In a pool cleaner's brush gearbox, this gear takes the drive from a worm wheel and passes it to the first idler.

Position along the shaft is measured from the mid-plane of the worm wheel's teeth.
- It turns on a fixed stainless pin, 5 across.
- The worm wheel is 30-toothed, with a hexagonal hole 10.92 across flats, and occupies −3.8 to 3.2. It is pressed on to this part.
- The idler has 26 teeth, module 1.5, 20° pressure angle, face from 3.5 to 10.5, at 33 mm between centres.
- The case's inner faces are at −4 and 11.

Rated torque is 1.6 N m at 97 rpm, in both directions. If the brush jams on the run, the supply cuts out at about 3.4 N m. The gears run in pool water without grease. 20,000 a year.

The centre distance fixes the teeth: 2 × 33 / 1.5 − 26 = 18. Acetal suits wet running against the pin and needs no grease, and moulding gives teeth, hexagon and bore in one shot.

At 3.4 N m the teeth carry 3.4 / 0.0135 = 252 N. They are the weak point, so I make them cover the idler's whole face, from 3.2 to 10.5. I estimate that they bear 2.1 N m, which is enough for the rated 1.6 but not for a jam. That counts on rounded roots: acetal stands sharp corners badly and would crack there below 2.1, so I give them a radius of 0.4, which the idler's tips clear. A jam would still load the teeth to 3.4 / 2.1 = 1.6 times what they bear. So I ask the worm wheel's designer for a clutch between the wheel's hub and its toothed rim, where there is a ring of room from 17 to 30 across and 6 wide. It must slip in both directions at 1.85 N m ± 10%, which is 1.67 to 2.04: above the rated torque and below what the teeth bear. A jam then no longer reaches the 3.4 N m that trips the supply, so the clutch must stand slipping in pool water until the run ends, at 97 rpm (10.2 rad/s) and up to 2.04 × 10.2 = 21 W. The hub keeps its hexagonal hole, so this gear fits it unchanged. With a rigid wheel a jam can strip these teeth. Each tooth is 0.14 thinner than nominal for backlash.

An 11 mm hexagon carries the worm wheel and takes the torque on flats, with a tapered end for pressing.

The bore is 5.2 on the 5 mm pin. A pocket 4.3 deep between hub and teeth evens out the wall, and leaves a 3 mm web on the driven side. Each end clears the case by 0.2 mm.

CAD program (FreeCAD, mm):

```python
"""Pinion. The weakest teeth of the train: they bear about 2.1 N m, so the worm wheel needs a clutch that slips below that."""

from math import acos, cos, degrees, pi, radians, sin, tan

import FreeCAD as App
import Part
from FreeCAD import Vector

WALL = 3
PINION_AF = 11
BACKLASH = 0.14
MODULE = 1.5
PINION_TEETH = 18
ROOT_R = 0.4  # acetal cracks from sharp corners
WHEEL_X = (-3, 3)
SPUR_X = (3.5, 10.5)
CASE_X = (-4, 11)
GEAR_PIN = 5


def lean(height, angle):
    return height * tan(radians(angle))


def polar(r, angle, z=0):
    return Vector(r * cos(radians(angle)), r * sin(radians(angle)), z)


def hexagon(af, z):
    r = af / 2 / cos(radians(30))
    return Part.makePolygon([polar(r, 60 * (k % 6), z) for k in range(7)])


def teeth(module, count, start, end):
    """A 20 degree involute gear with a tooth on +x and rounded roots."""
    pitch, pressure = module * count / 2, radians(20)
    base, root, tip = pitch * cos(pressure), pitch - 1.25 * module, pitch + module

    def half(r):
        return degrees((pi * module / 2 - BACKLASH) / (2 * pitch) + tan(pressure) - pressure - tan(acos(base / r)) + acos(base / r))

    def at(r, side, k):
        return polar(r, 360 * (k % count) / count + side * half(max(r, base)), start)

    edges = []
    for k in range(count):
        low = [at(r, -1, k) for r in (base, (base + tip) / 2, tip)]
        high = [at(r, 1, k) for r in (tip, (base + tip) / 2, base)]
        edges += [
            Part.LineSegment(at(root, -1, k), low[0]).toShape(),
            Part.Arc(*low).toShape(),
            Part.LineSegment(low[2], high[0]).toShape(),
            Part.Arc(*high).toShape(),
            Part.LineSegment(high[2], at(root, 1, k)).toShape(),
            Part.LineSegment(at(root, 1, k), at(root, -1, k + 1)).toShape(),
        ]
    gear = Part.Face(Part.Wire(edges)).extrude(Vector(0, 0, end - start))
    roots = [
        e for e in gear.Edges
        if abs(e.Vertexes[0].Z - e.Vertexes[-1].Z) > (end - start) / 2
        and Vector(e.Vertexes[0].X, e.Vertexes[0].Y, 0).Length < (root + base) / 2
    ]
    return gear.makeFillet(ROOT_R, roots)


def ring_pocket(r0, r1, start, end):
    """Cores a wheel out between hub and rim."""
    floor, depth = Vector(0, 0, end), start - end
    outer = Part.makeCone(r1 - 0.15, r1, depth, floor)
    return outer.cut(Part.makeCone(r0 + 0.15, r0, depth, floor))


GEAR_HUB, GEAR_BORE = GEAR_PIN + 4.6, GEAR_PIN + 0.2
PINION_AT = WHEEL_X[1] + 0.2

start = CASE_X[0] + 0.2
gear = teeth(MODULE, PINION_TEETH, PINION_AT, SPUR_X[1])
shank = Part.Face(hexagon(PINION_AF, start + 1)).extrude(Vector(0, 0, PINION_AT - start - 1))
lead_in = Part.makeLoft([hexagon(PINION_AF - 2 * lean(1, 20), start), hexagon(PINION_AF, start + 1)], True, True)
pocket = ring_pocket(GEAR_HUB / 2, MODULE * PINION_TEETH / 2 - 4.2, SPUR_X[1], PINION_AT + WALL)
hub = Part.makeCylinder((GEAR_HUB - 0.6) / 2, CASE_X[1] - 0.2 - PINION_AT, Vector(0, 0, PINION_AT))
bore = Part.makeCylinder(GEAR_BORE / 2, CASE_X[1] - CASE_X[0], Vector(0, 0, CASE_X[0]))

result = gear.cut(pocket).multiFuse([shank, lead_in, hub]).cut(bore).removeSplitter()
Part.show(result)
```
